Please design the front half of a robot's upper cover, which a screen hangs in front of. Heights are from the floor, depths forward from the seam plane with the rear half.

The wall must pass between the frame's screen plate, 103 mm ahead, and the screen's back, 161 mm ahead. Four 20 mm posts join these two, at 200 x 200 mm round a centre 900 high. The screen is offered up 11 mm high and then dropped into place. Its plugs need a window of 100 x 44 mm at the same centre.

Below, the piece tucks behind a skirt 3 mm thick that ends at 690; M4 screws join them at 676. M4 points on the frame are at 722 and 1,105. All lie 18 mm ahead of the seam, on both sides. On top, a collar with its foot at 1,208 covers 64 mm to each side and 118 forward.

Indoor use; 300 a year.

The screen hides most of this shell, so it has to close the body and fit, more than look perfect. It is vacuum formed in ABS, about 3 mm thick, with its front 140 mm ahead, between screen and plate.

The posts enter 11 mm high and then drop, so their holes are upright slots, 28 mm wide with centres 11 mm apart. That leaves 4 mm round each post, and the screen never hangs on plastic. The plug window grows by the same 11 mm, to 100 x 55.

Below 708 mm the wall steps in by its own thickness and 0.28 mm, and runs down to 662 behind the skirt. At the crown, where the sheet stays thicker, the step is up to 3 mm deeper. Two 6 mm holes in the lap, near the seams, take M4 rivet nuts for the skirt's screws. The four frame holes are 12 mm, to let the shell float under its washers. The top is trimmed at 1,208 mm, within the collar's foot.

The part in CadQuery (millimetres):

```python
"""Torso front."""

import math
import cadquery as cq

WALL, DRAFT, SEAM_GAP = 3, 3, 0.6
WAIST_Z = 690
TORSO_Z = 1208
COLUMN = [(0, 220, 130, 256, 2.6, 6), (28, 231, 135, 268, 2.6, 6), (80, 244, 140, 280, 2.6, 5.6), (135, 249, 142, 285, 2.6, 5),
          (180, 249, 142, 285, 2.6, 4.5), (265, 243, 142, 270, 2.7, 3.6), (380, 230, 141, 186, 2.9, 2.7), (520, 218, 140, 170, 3.1, 2.8),
          (660, 214, 140, 166, 3.2, 3), (745, 214, 140, 163, 3.2, 3), (880, 204, 140, 158, 3.2, 3), (1060, 206, 140, 152, 3.2, 3),
          (1130, 206, 140, 146, 3.2, 3), (1162, 194, 137, 134, 3.1, 2.9), (1183, 160, 130, 112, 2.8, 2.6), (1194, 108, 121, 84, 2.4, 2.3),
          (1202, 70, 114, 66, 2.1, 2), (1212, 58, 109, 57, 2, 2), (1235, 52, 104, 52, 2, 2)]
LAP_Z, JOGGLE_Z, LAP_SCREW_Z = 662, 708, 676  # the torso steps in and laps behind the skirt
LAP_RELIEF = 3  # further in at its crowns, where a forming keeps most of its sheet; the flanks spring
LAP_ROWS = (630, LAP_Z, WAIST_Z)
TORSO_ROWS = (JOGGLE_Z, 726, *range(745, 1091, 23), 1112, 1130, 1143, 1155, 1165, 1174, 1180, 1185, 1188, 1191, 1194, 1197, 1200, 1204, 1211, 1221, 1232)
TAB_Y = 18
TAB_GAP = 0.28
SHELL_HOLE = 12
TORSO_SCREW_Z = (722, 1105)
VESA = 200
VESA_Z = 900
KEYHOLE_RISE = 11
POST_HOLE = 28
SOCKET_WINDOW = (100, 44)
RIVET_NUT = {4: (6, 10), 5: (7, 12)}  # hole, length
UP = cq.Vector(0, 0, 1)


def holes(places, d, depth, above=0.0, lift=0.0):
    """Cutters for holes that start at the places, moved out by lift."""
    tools = cq.Workplane()
    for place in places:
        tools = tools.add(cq.Workplane(place).workplane(offset=lift + above).circle(d / 2).extrude(-depth - above))
    return tools.combine()


def along(rows, z):
    """The sizes at height z, on curves that pass through the rows and never overshoot them."""
    k = min(max(sum(row[0] <= z for row in rows) - 1, 0), len(rows) - 2)
    rate = lambda i, c: (rows[i + 1][c] - rows[i][c]) / (rows[i + 1][0] - rows[i][0])

    def slope(i, c):
        p, q = rate(max(i - 1, 0), c), rate(min(i, len(rows) - 2), c)
        return 2 * p * q / (p + q) if p * q > 0 else 0

    h = rows[k + 1][0] - rows[k][0]
    t = min(max((z - rows[k][0]) / h, 0), 1)
    return [(1 - t) ** 2 * ((1 + 2 * t) * rows[k][c] + t * h * slope(k, c)) + t * t * ((3 - 2 * t) * rows[k + 1][c] + (t - 1) * h * slope(k + 1, c))
            for c in range(1, len(rows[0]))]


def skin(angle, z):
    """The outside at height z, angle degrees from the middle toward +x."""
    across, out = math.sin(math.radians(angle)), math.cos(math.radians(angle))
    half, front, _, front_full, _ = along(COLUMN, z)
    r = (abs(across / half) ** front_full + (max(out, 0) / front) ** front_full) ** (-1 / front_full)
    return cq.Vector(r * across * (1 - r * out * math.tan(math.radians(DRAFT)) / half), -r * out, z)


def outward(angle, z):
    return (skin(angle + 0.2, z) - skin(angle - 0.2, z)).cross(skin(angle, z + 0.3) - skin(angle, z - 0.3)).normalized()


def section_at(z, inset, level, relief=0):
    """Half the body's outline, with its crown further in by relief; it runs a little past the seam."""
    past = 90 + math.degrees(math.atan(14 / along(COLUMN, z)[0]))
    normals = {a: outward(a, z) for a in (past * k / 26 for k in range(-26, 27))}
    points = [skin(a, z) - normal * (inset + relief * (1 - normal.x ** 4)) for a, normal in normals.items()]
    if level:
        points = [cq.Vector(p.x, p.y, z) for p in points]
    return cq.Wire.assembleEdges([cq.Edge.makeSpline(points, parameters=list(range(len(points)))), cq.Edge.makeLine(points[-1], points[0])])


def body(rows, inset=0.0, relief=0):
    """Half the body, lofted through its sections at these heights."""
    return cq.Solid.makeLoft([section_at(z, inset, z in (rows[0], rows[-1]), relief) for z in rows])


def torso(inset):
    """Half the torso, with the joggle and the lap at its foot."""
    step = inset + WALL + TAB_GAP
    joggle = cq.Solid.makeLoft([section_at(WAIST_Z, step, True, LAP_RELIEF), section_at(JOGGLE_Z, inset, True)])
    return cq.Workplane(obj=body(TORSO_ROWS, inset).fuse(joggle, body(LAP_ROWS, step, LAP_RELIEF)).clean())


def seam_angle(y, z):
    return math.degrees(math.acos(y / along(COLUMN, z)[0]))


def seam_screws(heights):
    """Where the screws beside the seam bear on a shell."""
    places = []
    for z in heights:
        for hand in (-1, 1):
            angle = hand * seam_angle(TAB_Y, z)
            normal = outward(angle, z)
            way = cq.Vector(normal.x, normal.y, 0)
            places.append(cq.Plane(skin(angle, z), UP.cross(way), way))
    return places


def screen_ports():
    """Seen from the front: a window for the plugs, and a slot for each post to drop in."""
    middle = cq.Workplane("XZ", origin=(0, 0, VESA_Z + KEYHOLE_RISE / 2))
    slots = middle.rarray(VESA, VESA, 2, 2).slot2D(KEYHOLE_RISE + POST_HOLE, POST_HOLE, 90).extrude(200)
    window = cq.Sketch().rect(SOCKET_WINDOW[0], SOCKET_WINDOW[1] + KEYHOLE_RISE).vertices().fillet(10)
    return slots.union(middle.placeSketch(window).extrude(200))


# The formed sheet, trimmed at the seams.
trim = cq.Workplane(origin=(0, -300 - SEAM_GAP / 2, LAP_Z)).box(600, 300, TORSO_Z - LAP_Z, centered=(True, False, False))
shell = (
    torso(0)
    .intersect(trim)
    .cut(torso(WALL))
    .cut(screen_ports())
    .cut(holes(seam_screws(TORSO_SCREW_Z), SHELL_HOLE, 6, 2))
    .cut(holes(seam_screws([LAP_SCREW_Z]), RIVET_NUT[4][0], 6, 2, lift=-WALL - TAB_GAP))
)

result = shell
```
